- Lower shell of a two-handed drone controller that also holds a phone.
- Datum: middle of the controller on the table; x across, y toward the phone, z up.
- Top shell meets it at z = 30: half width 72 at y = -48.5, 69.5 at y = 54, corners 24 and 26. Four 2.2 mm screws go up into it at (±54, -28) and (±24.5, 43).
- Two cells, 18.4 across and 65 long, lie along y from -34 at x = ±25.5, z = 21.
- Phone jaw: two rails 5 x 4 at x = ±12, top at the seam, sliding 90 mm out of the back. Its return spring (5.6 across) hooks on at y = -32.5, z = 27, and pulls up to 11 N.
- Openings shared at the seam: two stick pockets 26.5 x 10.5 at x = ±33.5 in front, a USB-C recess, two finger controls behind.
- It should sit well in the hands and survive a drop. 60,000 a year.

A large, tough shell with many inner features is a job for injection moulding; I use ABS with a 1.6 mm wall. It is parted on the seam, and all the inside is drawn one way. For that, the front cradle ribs run down to z = 3 in the hollows of the grips, into the wall. If they ended at z = 5, their outer corners would hang 1.1 mm clear of the wall and lock the part on the core.

The tray's floor is at z = 10. Two rounded grips, 39 x 63 mm, drop from it to the table and give the fingers something to close on.

Each cell lies in two cradle ribs 1.2 mm thick, between end stops that leave 0.2 mm at each end. The jaw's rails run through slots in a guide wall at y = 46.5 to 48, which also stops them at full pull. Braces tie that wall to the back, because a user will tug on it. The spring hooks on a peg backed by a rib, so 11 N doesn't bend it.

The screw towers are hollow from below, which keeps them from drawing sinks in the outside and leaves 1.5 mm under each head. The solid ribs will draw some: where they meet the 1.6 mm wall, the peg's rib is 2.8 mm thick and the guide wall 1.8 mm. Those marks lie on the underside and low on the back, so I accept them.

The part in CadQuery (millimetres):

```python
"""Controller bottom."""

import math
import cadquery as cq

USB_MOUTH = (8.94, 3.26)
REMOTE_PLAN = [(72, -48.5, 24), (69.5, 54, 26)]
REMOTE_SEAM = 30
REMOTE_FLOOR = 10
REMOTE_WALL = 1.6
GRIP_AT, GRIP_SIZE = (49.5, -14.5), (19.5, 31.5)
POCKET_X, POCKET, PORT = 33.5, (26.5, 10.5, 22, 7.7), (12.5, 6.5)  # frame and mouth of the sticks' pockets; recess of the USB-C socket
THUMB_AT = (48.6, 53.6)
THUMB_TURN = 10
THUMB_MOUTH = (14.6, 4.6)
REMOTE_BOARD = [(8, -46.4, 1), (8, -37, 1), (19, -37, 1.5), (19, -18, 1), (31, -18, 1.5), (31, 12, 1.5), (24, 24, 1.5)]
REMOTE_BOARD_Z = 32.4
REMOTE_BOARD_T = 1
REMOTE_SCREWS = [(54, -28), (24.5, 43)]
REMOTE_CELL, CELLS_AT, CRADLES_Y = (18.4, 65), (25.5, -34, 21), (-22, 27)  # 18650; the middle of its foot; y of its cradles
RAIL_X = 12
RAIL = (5, 4)
GUIDE_Y = (46.5, 48)
CLAMP_SPRING, CLAMP_SPRING_AT, PEG = (5.6, 0.65, 108, 79.5, 82), (-32.5, 27), (2.4, 2.8)  # outside, wire, coils, free and fitted length; y and z of its fixed end


def tan(angle):
    return math.tan(math.radians(angle))


def polar(radius, angle):
    return radius * math.cos(math.radians(angle)), radius * math.sin(math.radians(angle))


def box(x0, x1, y0, y1, r=0.0):
    """Corners of a rectangle, rounded by r."""
    return [(x0, y0, r), (x1, y0, r), (x1, y1, r), (x0, y1, r)]


def pad(width, length, r=0.0, x=0.0, y=0.0):
    return box(x - width / 2, x + width / 2, y - length / 2, y + length / 2, r)


def whole(half):
    """A run of corners on the side x > 0, and its mirror image."""
    return half + [(-c[0], *c[1:]) for c in reversed(half) if c[0]]


def outline(corners, z=0.0, inset=0.0):
    """A closed wire through corners (x, y, radius), moved inward by inset."""
    spots = [cq.Vector(c[0], c[1], z) for c in corners]
    turn = math.copysign(1, sum(a.cross(b).z for a, b in zip(spots, spots[1:] + spots[:1])))
    runs = []
    for k, (spot, corner) in enumerate(zip(spots, corners)):
        come, go = (spot - spots[k - 1]).normalized(), (spots[(k + 1) % len(spots)] - spot).normalized()
        left = cq.Vector(0, 0, turn).cross(come + go) * (1 / (1 + come.dot(go)))
        spot, bend = spot + left * inset, math.copysign(1, come.cross(go).z * turn)
        radius = max(corner[2] - bend * inset, 0.1) if len(corner) > 2 and corner[2] else 0
        reach = radius * math.sqrt(max(left.Length**2 - 1, 0))
        runs.append((spot - come * reach, spot + left.normalized() * (bend * radius * (left.Length - 1)), spot + go * reach))
    edges = []
    for (a, m, b), (c, _, _) in zip(runs, runs[1:] + runs[:1]):
        edges += [cq.Edge.makeThreePointArc(a, m, b)] if (b - a).Length > 1e-6 else []
        edges += [cq.Edge.makeLine(b, c)] if (c - b).Length > 1e-6 else []
    return cq.Wire.assembleEdges(edges)


def stepped(corners, levels, ruled=True):
    """A solid through one outline at levels (z, inset)."""
    return cq.Solid.makeLoft([outline(corners, z, inset) for z, inset in levels], ruled)


def prism(corners, z0, z1, draft):
    """An outline drawn from z0 to z1; it narrows on the way by the draft angle."""
    return stepped(corners, [(z0, 0), (z1, abs(z1 - z0) * tan(draft))])


def pin(d, z0, z1, x=0.0, y=0.0, draft=0.0):
    """A round of diameter d at z0, which narrows toward z1 by the draft angle."""
    profile = [(0, z0), (d / 2, z0), (d / 2 - abs(z1 - z0) * tan(draft), z1), (0, z1)]
    return cq.Workplane("XZ", origin=(x, y, 0)).polyline(profile).close().revolve(360, (0, 0, 0), (0, 1, 0)).val()


def mouth(width, height, r, y0, y1, x=0.0, z=0.0):
    """A rounded opening, drawn from y0 toward the front to y1."""
    return cq.Workplane("XZ", origin=(x, y0, z)).rect(width, height).extrude(y0 - y1).edges("|Y").fillet(r).val()


def both(*shapes):
    """Features of the side x > 0, with their mirror images."""
    return [twin for shape in shapes for twin in (shape, shape.mirror("YZ"))]


def group(*shapes):
    """Several solids on one stack."""
    return cq.Workplane().newObject(list(shapes))


def one(shape):
    """The largest solid that a boolean leaves."""
    return max(shape.Solids(), key=lambda solid: solid.Volume())


def between(rows, t):
    """The row at t, on curves that pass through the given rows and never overshoot them."""
    rates = [[(v - u) / (b[0] - a[0]) for u, v in zip(a, b)] for a, b in zip(rows, rows[1:])]
    slopes = [rates[0], *([2 * p * q / (p + q) if p * q > 0 else 0 for p, q in zip(a, b)] for a, b in zip(rates, rates[1:])), rates[-1]]
    k = min(max(sum(row[0] <= t for row in rows) - 1, 0), len(rows) - 2)
    h = rows[k + 1][0] - rows[k][0]
    s = (t - rows[k][0]) / h
    return [(1 + 2 * s) * (1 - s) ** 2 * a + s * (1 - s) ** 2 * h * p + s * s * (3 - 2 * s) * b + s * s * (s - 1) * h * q
            for a, b, p, q in zip(rows[k], rows[k + 1], slopes[k], slopes[k + 1])]


def stations(rows, parts):
    """The rows, with more laid in between them."""
    return [between(rows, a[0] + (b[0] - a[0]) * k / parts) for a, b in zip(rows, rows[1:]) for k in range(parts)] + [list(rows[-1])]


def spaced(line, count):
    """count + 1 points at even steps along a run of points."""
    run = [0]
    for a, b in zip(line, line[1:]):
        run.append(run[-1] + (b - a).Length)
    spots = []
    for k in range(1, count):
        s = run[-1] * k / count
        i = sum(r <= s for r in run) - 1
        spots.append(line[i] + (line[i + 1] - line[i]) * ((s - run[i]) / (run[i + 1] - run[i])))
    return [line[0], *spots, line[-1]]


def ring(a, b, n, count=24):
    """Points round an oval of half-axes a and b; n is 2 for an ellipse and more for a fuller shape."""
    fine = [cq.Vector(*(size * math.copysign(abs(v) ** (2 / n), v) for size, v in zip((a, b), polar(1, k / 2)))) for k in range(721)]
    return spaced(fine, count)[:-1]


def skin(grid):
    """A smooth solid through sections of points."""
    curves = [cq.Edge.makeSpline(row, periodic=True, parameters=list(range(len(row) + 1))) for row in grid]
    return cq.Solid.makeLoft([cq.Wire.assembleEdges([curve]) for curve in curves])


def remote_plan():
    return whole(REMOTE_PLAN)


def remote_bottom_body(inset=0.0):
    high, low = REMOTE_SEAM + bool(inset), REMOTE_FLOOR + inset
    tray = stepped(remote_plan(), [(high, inset), (high - 6, inset + 0.5), (low + 7, inset + 2), (low + 3, inset + 4.6), (low + 0.8, inset + 8.5), (low, 14)], ruled=False)
    a, b = GRIP_SIZE
    rows = stations([(inset, 0.5), (inset + 1, 0.68), (inset + 3.5, 0.84), (8, 0.94), (14, 0.98), (REMOTE_SEAM - 6, 1)], 2)
    grip = skin([[cq.Vector(GRIP_AT[0] + p.x, GRIP_AT[1] + p.y, z) for p in ring(a * f - inset, b * f - inset, 2.6)] for z, f in rows])
    return one(tray.fuse(*both(grip)))


def remote_mouths():
    """Across the seam: the sticks' pockets, the USB-C socket with its recess and the board's tongue, the tilt wheel and the shutter key."""
    front, port = REMOTE_PLAN[0][1], REMOTE_BOARD_Z - USB_MOUTH[1] / 2
    thumb = mouth(*THUMB_MOUTH, 0.5, 2, -4.6).rotate(cq.Vector(0, 0, 0), cq.Vector(0, 0, 1), -THUMB_TURN)
    return [*both(mouth(POCKET[0] + 0.1, POCKET[1] + 0.1, 2.5, front + 4, front - 2, POCKET_X, REMOTE_SEAM - 0.5)),
            mouth(*PORT, 2.5, front + 0.7, front - 2, z=port),
            mouth(USB_MOUTH[0] + 0.3, USB_MOUTH[1] + 0.3, 1.5, front + 4, front - 2, z=port),
            prism(pad(2 * REMOTE_BOARD[0][0] + 0.4, 4, 0.5, y=REMOTE_BOARD[0][1] + 1.8), REMOTE_SEAM - 1, REMOTE_BOARD_Z + REMOTE_BOARD_T + 0.2, 0.6),
            *both(thumb.translate(cq.Vector(*THUMB_AT, REMOTE_SEAM)))]


def cell_seat():
    return cq.Workplane("XZ", origin=(CELLS_AT[0], 30, CELLS_AT[2])).circle((REMOTE_CELL[0] + 0.1) / 2).extrude(60).val()


def remote_wells():
    return both(*(pin(5, -1, REMOTE_SEAM - 1.5, x, y, draft=0.6) for x, y in REMOTE_SCREWS))


def rail_slots():
    """For the clamp's two rails and its spring."""
    slots = [(x, RAIL[0] + 0.3, RAIL[1] + 0.1) for x in (RAIL_X, -RAIL_X)]
    slots += [(0, CLAMP_SPRING[0] + 1, REMOTE_SEAM - CLAMP_SPRING_AT[1] + CLAMP_SPRING[0] / 2 + 0.5)]
    return [prism(box(x - wide / 2, x + wide / 2, GUIDE_Y[0] - 1, REMOTE_PLAN[1][1] + 1), REMOTE_SEAM - deep, REMOTE_SEAM + 2, -0.55) for x, wide, deep in slots]


back, (cell_x, cell_y, cell_z), (hook, level) = REMOTE_PLAN[1][1], CELLS_AT, CLAMP_SPRING_AT

# screw towers, cradles and end stops for the cells, braced guides for the clamp and the peg of its spring
# the front cradles end inside the grips' walls, so that no corner hangs free and locks the core
inner = [pin(7, REMOTE_SEAM, -1, x, y, draft=-0.6) for x, y in REMOTE_SCREWS]
inner += [prism(pad(REMOTE_CELL[0] + 2.6, 1.2, 0, cell_x, y), cell_z - 0.5, 3, -0.5) for y in CRADLES_Y]
inner += [prism(pad(10, 1.2, 0, cell_x, y), cell_z - 2.5, 5, -0.5) for y in (cell_y - 0.8, cell_y + REMOTE_CELL[1] + 0.8)]
brace = RAIL_X + RAIL[0] / 2 + 1.7
inner += [prism([(RAIL_X - 5, GUIDE_Y[0]), (brace + 1.4, GUIDE_Y[0]), (brace + 1.4, back), (brace, back), (brace, GUIDE_Y[1]), (RAIL_X - 5, GUIDE_Y[1])], REMOTE_SEAM - 0.2, 5, -0.5)]
room = remote_bottom_body(REMOTE_WALL / 2)
ribs = both(*(one(rib.intersect(room).clean()) for rib in inner))

peg_foot = prism(box(-PEG[0] / 2 - 0.1, PEG[0] / 2 + 0.1, hook - PEG[1] - 0.1, hook + 8), level - CLAMP_SPRING[0] / 2 - 0.3, REMOTE_FLOOR + 1.2, -0.5)
peg = (
    cq.Workplane("XY", origin=(0, hook - PEG[1] / 2, level - 3.5))
    .rect(*PEG)
    .extrude(REMOTE_SEAM - 0.1 - (level - 3.5))
    .edges("|Z")
    .fillet(0.8)
)
screw_holes = both(*(pin(2.4, 20, 32, x, y) for x, y in REMOTE_SCREWS))

result = (
    cq.Workplane(obj=remote_bottom_body())
    .cut(group(remote_bottom_body(REMOTE_WALL)), clean=False)
    .union(group(peg_foot), clean=False)
    .union(peg, clean=False)
    .union(group(*ribs), clean=False)
    .cut(group(*remote_wells(), *screw_holes, *remote_mouths()), clean=False)
    .cut(group(*both(cell_seat())), clean=False)
    .cut(group(*rail_slots()), clean=False)
)
```
